Make the link between a robot's tool face and a vacuum gripper that may weigh only 1.5 kg in all. Heights are from the gripper's top face. The tool face lies at 30 mm: a spigot 63 mm across and 6.5 mm high, with four M6 threads on a 50 mm circle and a 6 mm pin on the same circle, midway between two of them; round it, a 90 mm shoulder lies at 36.5 mm. The gripper's nylon post is 84 mm across, with a centring rim 61.4 mm across and 3 mm high on top. Four M6 screws come up through it on a 72 mm circle, at 45° to the upper ones, and reach 16.5 mm above its top. An 11 kg carton hangs 72 mm off the axis, and moments reach 30 N m. Fifty a year.

Every gram here is taken from the gripper, so this is a hollow ring and not a block. I turn it from 6061-T6, 92 mm across and 36 mm high, then drill it from both sides, mill the pin's slot and anodise it.

The 62 mm bore that centres the post runs up to a 7 mm web. The upper M6 screws go in through it; their 10 mm heads reach 30 mm from the axis and just fit. The web is open in the middle, 34 mm across.

A 63 mm recess, 6 mm deep, takes the spigot, which seats on the web and leaves 0.5 mm at the rim. As the spigot centres the piece, the pin only has to stop it turning: it stands in a radial slot, 6.04 mm wide and 8.04 mm long.

Twelve blind holes, 12 mm across and 26 mm deep, lighten the ring between the lower threads. They save about 100 g and leave walls of 1.5 mm.

The part in CadQuery (millimetres):

```python
"""Tool adapter."""

from math import radians, tan
import cadquery as cq

PITCH = {2.5: 0.45, 3: 0.5, 4: 0.7, 5: 0.8, 6: 1, 8: 1.25, 10: 1.5, 12: 1.75}
CLEARANCE = {2.5: 2.9, 3: 3.4, 4: 4.5, 5: 5.5, 6: 6.6, 8: 9, 10: 11}
LENGTHS = (6, 8, 10, 12, 16, 20, 25, 30, 35, 40, 45, 50, 55, 60, 70, 80)
DRILL_POINT = 140
LEAD_IN = 0.5
PILOT_PLAY = 0.04
PIN_TRAVEL = 2  # a dowel that only clocks its piece stands in a radial slot, so much longer than wide
ISO_SPIGOT = 63
ISO_CIRCLE = 50
ISO_PIN = 6
ISO_STEP = 6.5
ADAPTER = (92, 36, 72)  # outside, height, screw circle
ADAPTER_ROOM, ADAPTER_WEB, ADAPTER_POCKETS = 62, 7, (12, 77, 26)  # bore from below; web above it; drillings: diameter, circle, depth
POST = (84, 18, 3)  # diameter, height above the hood, wall
HOOD = (305, 175, 52, 2)  # length, width, height, wall
MANIFOLD_Z = -(POST[1] + HOOD[2]) + 12  # its underside, below the adapter


def sink(*outline):
    """The tool for a hole of this outline (diameter, depth), drilled upwards from the origin and ending in a point."""
    points = [(0, 0), *((d / 2, depth) for d, depth in outline)]
    return cq.Workplane("XZ").polyline(points).close().revolve(360, (0, 0, 0), (0, 1, 0)).val()


def blind(d, depth, core):
    """A blind hole that is tapped or reamed to `depth`; the drill goes further and leaves its point."""
    end = depth + max(3 * (d - core), 1)
    return sink((d, 0), (d, depth), (core, depth), (core, end), (0, end + core / 2 / tan(radians(DRILL_POINT / 2))))


def tapped(m, engaged):
    """A blind thread for a screw that goes in so far."""
    return blind(m, engaged + 2 * PITCH[m], round(m - PITCH[m], 1))


def length_for(grip, m, engaged=1.4):
    """The stock length of a screw that passes `grip` and then goes so many diameters into its thread."""
    return next(n for n in LENGTHS if n >= grip + engaged * m)


def circle_of(tool, d, count, start=0):
    """Copies of a tool on a bolt circle."""
    return cq.Workplane("XY").polarArray(d / 2, start, 360, count).eachpoint(lambda place: tool.moved(place))


ADAPTER_FLOOR = ADAPTER[1] - ISO_STEP + 0.5
POST_SCREW_Z = MANIFOLD_Z + 4.5


def adapter_slot(z):
    """The flange's spigot centres the adapter, and its dowel clocks it in this slot."""
    return (
        cq.Workplane("XY", origin=(0, 0, z))
        .transformed(rotate=(0, 0, -45))
        .center(ISO_CIRCLE / 2, 0)
        .slot2D(ISO_PIN + PILOT_PLAY + PIN_TRAVEL, ISO_PIN + PILOT_PLAY)
        .extrude(ADAPTER_WEB)
    )


def make_tool_adapter():
    r, height, room, web = ADAPTER[0] / 2, ADAPTER[1], ADAPTER_ROOM / 2, ADAPTER_FLOOR - ADAPTER_WEB
    spigot = ISO_SPIGOT / 2
    profile = [
        (room, LEAD_IN),
        (room + LEAD_IN, 0),
        (r - 1, 0),
        (r, 1),
        (r, height - 1),
        (r - 1, height),
        (spigot + LEAD_IN, height),
        (spigot, height - LEAD_IN),
        (spigot, ADAPTER_FLOOR),
        (17, ADAPTER_FLOOR),
        (17, web),
        (room, web),
    ]
    part = cq.Workplane("XZ").polyline(profile).close().revolve(360, (0, 0, 0), (0, 1, 0))

    screw_holes = (
        cq.Workplane("XY", origin=(0, 0, web))
        .polarArray(ISO_CIRCLE / 2, 0, 360, 4)
        .circle(CLEARANCE[6] / 2)
        .extrude(ADAPTER_WEB)
    )
    part = part.cut(screw_holes).cut(adapter_slot(web))

    d, circle, depth = ADAPTER_POCKETS
    pocket = sink((d, 0), (d, depth), (0, depth + d / 2 / tan(radians(DRILL_POINT / 2))))
    for start in (-22, 0, 22):
        part = part.cut(circle_of(pocket, circle, 4, start))

    post_hole = tapped(6, length_for(-POST_SCREW_Z, 6) + POST_SCREW_Z)
    return part.cut(circle_of(post_hole, ADAPTER[2], 4, 45))


result = make_tool_adapter()
```
